This part follows the hand in a push-to-clean pen and drives the mechanism on a carrier that stays still. Positions run rearward from the pen's nose, at rest.

- Carrier: 13.4 mm square, open on one side, 11.2 mm between walls at its floor and, by their draft, 11.4 mm at the open side. It moves 10 mm rearward relative to this part, between stops on walls at 45.2 and 58.2 mm. Two side rails end at 112.5 mm.
- Drum on the axis: 7.6 mm diameter, 45.6 to 57.7 mm, three grooves of 18 mm lead, floor radius 2.9, 45-degree flanks.
- Gear: module 0.5, 18 teeth, centred at 86.5 mm.
- Return spring: 7 mm outside, 5.8 inside, from 96 to 123.5 mm, up to 6.8 N.
- Shell: guides 13.7 mm apart; slot 4.5 mm wide, with its rear end at 125 mm; lock notches 2 x 7.6 mm at 119.5 and 84.5 mm. Release below 10 N; push 20 N.
- A cam on the carrier, with a sheer end at 65 mm, must sound a click just before full stroke.
- Quantity: 300,000 a year.

One acetal moulding can hold the drive features and the spring arms together, so their positions depend on one tool. A plate 1.2 mm thick closes the carrier's open side and snaps on by two hooks under the rails.

A collar 1.8 mm thick surrounds the drum with 0.2 mm of clearance. Its three conical pins reach in to 3.1 mm radius and turn the drum by 200 degrees in 10 mm. The collar's front face and two ribs behind it are also the stroke's stops. Ten rack teeth drive the gear by 127 degrees.

Behind their widest line the pins' sides run straight to the collar's back face. Fully round pins would narrow again there, by up to 0.12 mm a side over the last 0.3 mm, and so catch the slide that draws forward out of the collar's bore.

The lock button ends a spring arm that tapers from 2.1 to 1.2 mm over 15.5 mm. With a rigid root, 1.25 mm of press takes about 8 N; the root's give lowers that. Square wings carry the push when the pen is extended; at rest the barb on the end wall takes it, as it meets the slot's end before the wings have used up their 0.2 mm of play. The click arm is 16 mm long, and its finger leaves the cam after 9.5 mm of stroke. Slits 1 to 2.3 mm wide free both arms. A cross-shaped post centres the spring.

The model, in build123d:

```python
"""Frame."""

from math import pi, radians, tan
from build123d import *

PLAY, DRAFT, SNAP, RELIEF, LEAD_IN = 0.2, 0.5, 0.3, 0.3, 0.3
SLIT = 1  # frees a spring arm
STROKE, EXTENSION = 10, 35
OVERRUN = 0.5  # past the front notches, so that the button always latches
SHELL_L = 128
BORE_END = 7.5
LOCK_X, NOTCH_L, NOTCH_W = 119.5, 2, 7.6
UNIT_W, FLOOR, SIDE, WALL, FRONT_T, COLLAR_T = 13.4, 1, 1.1, 1.2, 2.2, 3
FLOOR_Y = UNIT_W / 2 - FLOOR
PLATE_Y = WALL - UNIT_W / 2  # inner face of the frame's plate
ROOM_W, ROOM_H = UNIT_W - 2 * SIDE, FLOOR_Y - PLATE_Y - PLAY
FRONT_X = BORE_END + OVERRUN + EXTENSION
DRUM_X = FRONT_X + FRONT_T
COLLAR_X = DRUM_X + STROKE
PARTITION_X = COLLAR_X + COLLAR_T
TAKE_UP_X = 86.5
SEAT_X = 96
RAIL_END, RAIL_Y = 112.5, (-6, -2.5)
POST_W = 5.4
DROP_X, FINGER_Z, FINGER_H = 65, (3.6, 4.7), 1.6
CLICK_X, CLICK_ROOT_X, CLICK_ROOT_T, CLICK_GAP_Z = DROP_X + STROKE - 0.5, PARTITION_X + 0.3, 2.5, 1.8
FINGER = [(0, FINGER_Z[1]), (-1.3, FINGER_Z[1]), (-2.4, 3.9), (-2.4, FINGER_Z[0]), (-1.3, FINGER_Z[0]), (0, 4.4)]
PLATE_W = ROOM_W
ARM_X = 104
ARM_W = 5.6
ARM_ROOT_L, ARM_ROOT_H = 2.2, 0.9
BUTTON_L, BUTTON_W, BUTTON_Y, WING_Y, DIAMOND = 3.4, 4.1, -9, -8.1, (1, 1.5)
ARROW_X, ARROW_R, ARM_RIB_H, BARB_Y = 110, 2, 0.7, -8.2
END_X, END_T, FRAME_POST_L = 123.5, 1.5, 2
CHEEK_T, RIB_H, HOOK_L, HOOK_H, HOOK_REACH = 0.9, 2, 3, 1.4, 0.7
HOOK_X, HOOK_Y = RAIL_END - HOOK_L - 0.5, RAIL_Y[1] + PLAY
PIN_X, PIN_R, PIN_TIP_D, PIN_H, PIN_CONE, PIN_BACK = COLLAR_X + COLLAR_T / 2, 3.1, 0.9, 1, 37, 0.3
DRUM_D = 7.6
GROOVES = 3
MODULE = 0.5
GEAR_TEETH = 18
PRESSURE_ANGLE = 20
RACK_TEETH = 10
PITCH_R = MODULE * GEAR_TEETH / 2
UP = (Align.CENTER, Align.CENTER, Align.MIN)


def at_x(x):
    """Sketch plane across the pen: (y, z), extruding rearward."""
    return Plane.YZ.offset(x)


def at_y(y):
    """Sketch plane along the pen: (x, z), extruding toward the button's side."""
    return Plane.XZ.offset(-y)


def slope(angle):
    return tan(radians(angle))


def span(u0, u1, v0, v1):
    """Corners of a rectangle between limits."""
    return [(u0, v0), (u1, v0), (u1, v1), (u0, v1)]


def octagon(width, corner):
    a, b = width / 2, width / 2 - corner
    return [(a, -b), (a, b), (b, a), (-b, a), (-a, b), (-a, -b), (-b, -a), (b, -a)]


def make_post(x, length):
    """A cross of two ribs that centres the return spring"""
    with BuildPart() as post:
        with BuildSketch(at_x(x)):
            Rectangle(POST_W, WALL)
            Rectangle(WALL, POST_W)
        extrude(amount=length)
    return post.part


def make_pin():
    """A conical pin, pointing down from its root at the top. Behind its widest line the sides run straight, so that the bore's slide draws forward."""
    tip, base = PIN_TIP_D / 2, PIN_TIP_D / 2 + PIN_H * slope(PIN_CONE)
    with BuildPart() as pin:
        with BuildSketch(Plane.YZ):
            Polygon((-tip, 0), (tip, 0), (base, PIN_H), (-base, PIN_H), align=None)
        extrude(amount=PIN_BACK)
        with BuildSketch(Plane.YZ):  # the front half is round
            Polygon((0, 0), (tip, 0), (base, PIN_H), (0, PIN_H), align=None)
        revolve(axis=Axis.Z, revolution_arc=180)
    return pin.part


half, plate = UNIT_W / 2, PLATE_W / 2
cheek, bore = plate - CHEEK_T, DRUM_D / 2 + PLAY
post, pin = make_post(END_X + PLAY, -FRAME_POST_L - PLAY), make_pin()
with BuildPart() as frame:
    # end wall, which guides the frame in the shell, and its two cheeks
    with BuildSketch(at_y(PLATE_Y)):
        Polygon(span(END_X, END_X + END_T, -half, half), align=None)
        Polygon(span(ARM_X - ARM_ROOT_L, END_X, cheek, plate), align=None)
        mirror(about=Plane.XZ)
    extrude(amount=PLATE_Y - half, taper=DRAFT)
    with BuildSketch():
        low, high = PLATE_Y + RIB_H, HOOK_Y + HOOK_H
        Polygon((SEAT_X, low), (HOOK_X, low), (HOOK_X, high), (HOOK_X + HOOK_L, high), (END_X, FLOOR_Y / 2), (END_X, half), (SEAT_X, half), align=None)
    extrude(amount=half, both=True, mode=Mode.SUBTRACT)
    with BuildSketch(at_y(PLATE_Y)):
        Polygon(span(END_X, END_X + END_T, -half, half), align=None)
    extrude(amount=WALL)
    with BuildSketch(at_x(SEAT_X)):
        Polygon(octagon(UNIT_W, SIDE), align=None)
    extrude(amount=SHELL_L - SEAT_X, mode=Mode.INTERSECT)
    add(post)
    # plate, with the button arm and the click arm cut free
    with BuildSketch(at_y(PLATE_Y)):
        Polygon(span(FRONT_X, END_X, -plate, plate), align=None)
        Polygon(span(ARM_X, END_X, -ARM_W / 2 - SLIT, ARM_W / 2 + SLIT), align=None, mode=Mode.SUBTRACT)
        Polygon(span(LOCK_X - NOTCH_L, END_X, -cheek, cheek), align=None, mode=Mode.SUBTRACT)
        Polygon(span(ARM_X, LOCK_X + BUTTON_L / 2, -ARM_W / 2, ARM_W / 2), align=None)
        Polygon(span(CLICK_ROOT_X, CLICK_X + SLIT, CLICK_GAP_Z, plate), align=None, mode=Mode.SUBTRACT)
        Polygon((CLICK_ROOT_X, plate), (CLICK_ROOT_X, plate - CLICK_ROOT_T), (CLICK_X, FINGER_Z[0]), (CLICK_X, FINGER_Z[1]), align=None)
    extrude(amount=WALL)
    with BuildSketch(at_y(PLATE_Y)):
        with Locations((CLICK_X, 0)):
            Polygon(FINGER, align=None)
    extrude(amount=-FINGER_H)
    # the button arm's thick root, and the bar that ties it to the cheeks
    with BuildSketch():
        Polygon((ARM_X, PLATE_Y), (LOCK_X, PLATE_Y), (ARM_X, PLATE_Y + ARM_ROOT_H), align=None)
    extrude(amount=ARM_W / 2, both=True)
    with BuildSketch(at_y(PLATE_Y)):
        Polygon(span(ARM_X - ARM_ROOT_L, ARM_X, -cheek - PLAY, cheek + PLAY), align=None)
    extrude(amount=-ARM_ROOT_H)
    # lock button with its wings, diamond and arrow
    with Locations(Location((LOCK_X, PLATE_Y, 0), (90, 0, 0))):
        Box(NOTCH_L - 2 * PLAY, NOTCH_W - 2 * PLAY, PLATE_Y - WING_Y, align=UP)
        Box(BUTTON_L, BUTTON_W, PLATE_Y - BUTTON_Y, align=UP)
    with BuildSketch(at_y(BUTTON_Y)):
        with Locations((LOCK_X, 0)):
            Polygon((DIAMOND[0], 0), (0, DIAMOND[1]), (-DIAMOND[0], 0), (0, -DIAMOND[1]), align=None)
    extrude(amount=-WALL, mode=Mode.SUBTRACT)
    with BuildSketch(at_y(-half)):
        with Locations((ARROW_X, 0)):
            RegularPolygon(ARROW_R, 3, rotation=180)
    extrude(amount=RELIEF)
    # in the slot: a rib that stiffens the arm against the push, and a barb that keeps the unit in the shell
    with BuildSketch():
        foot = LOCK_X - BUTTON_L / 2
        Polygon((ARROW_X + ARROW_R / 2, -half), (foot, -half - ARM_RIB_H), (foot, -half), align=None)
        Polygon((END_X, -half), (END_X + END_T - SNAP, BARB_Y), (END_X + END_T, BARB_Y), (END_X + END_T, -half), align=None)
    extrude(amount=BUTTON_W / 2, both=True)
    # hooks that snap over the carrier's rails
    with BuildSketch(at_x(HOOK_X)):
        Polygon((HOOK_Y, plate - PLAY), (high, plate - PLAY), (HOOK_Y + SNAP, plate + HOOK_REACH), (HOOK_Y, plate + HOOK_REACH), align=None)
        mirror(about=Plane.XZ)
    extrude(amount=HOOK_L)
    # rack, its teeth bevelled where the gear enters
    pitch, root, crest = pi * MODULE, PITCH_R + 1.25 * MODULE, PITCH_R - MODULE
    wide, narrow = (pitch / 4 + (z - PITCH_R) * slope(PRESSURE_ANGLE) for z in (root, crest))
    with BuildSketch(at_y(PLATE_Y)):
        Polygon(span(TAKE_UP_X - 2 * pitch, ARM_X, root, plate), align=None)
        with Locations([(TAKE_UP_X + (k - 1.5) * pitch, 0) for k in range(RACK_TEETH)]):
            Polygon((-wide, root), (-narrow, crest), (narrow, crest), (wide, root), align=None)
    extrude(amount=-RIB_H)
    with BuildSketch(at_x(TAKE_UP_X - 2 * pitch)):
        Polygon((low, crest), (low, root - PLAY), (low - LEAD_IN, crest), align=None)
    extrude(amount=RACK_TEETH * pitch, mode=Mode.SUBTRACT)
    # collar with three conical pins; the two ribs behind it are the rest stop
    with BuildSketch(at_y(FLOOR_Y - PLAY)):
        Polygon(span(COLLAR_X, PARTITION_X, PLAY - ROOM_W / 2, ROOM_W / 2 - PLAY), align=None)
    extrude(amount=ROOM_H, taper=-DRAFT)
    with BuildSketch(at_x(COLLAR_X - PLAY)):
        Circle(bore)
    extrude(amount=COLLAR_T + 2 * PLAY, mode=Mode.SUBTRACT)
    with Locations([Location((PIN_X, 0, 0), (90 + k * 360 / GROOVES, 0, 0)) * Pos(0, 0, PIN_R) for k in range(GROOVES)]):
        add(pin)
    with BuildSketch(at_y(PLATE_Y)):
        Polygon(span(PIN_X + PIN_BACK, PARTITION_X + WALL, PLAY - cheek, cheek - PLAY), align=None)
    extrude(amount=-UNIT_W, taper=-DRAFT, mode=Mode.SUBTRACT)

result = frame.part
```
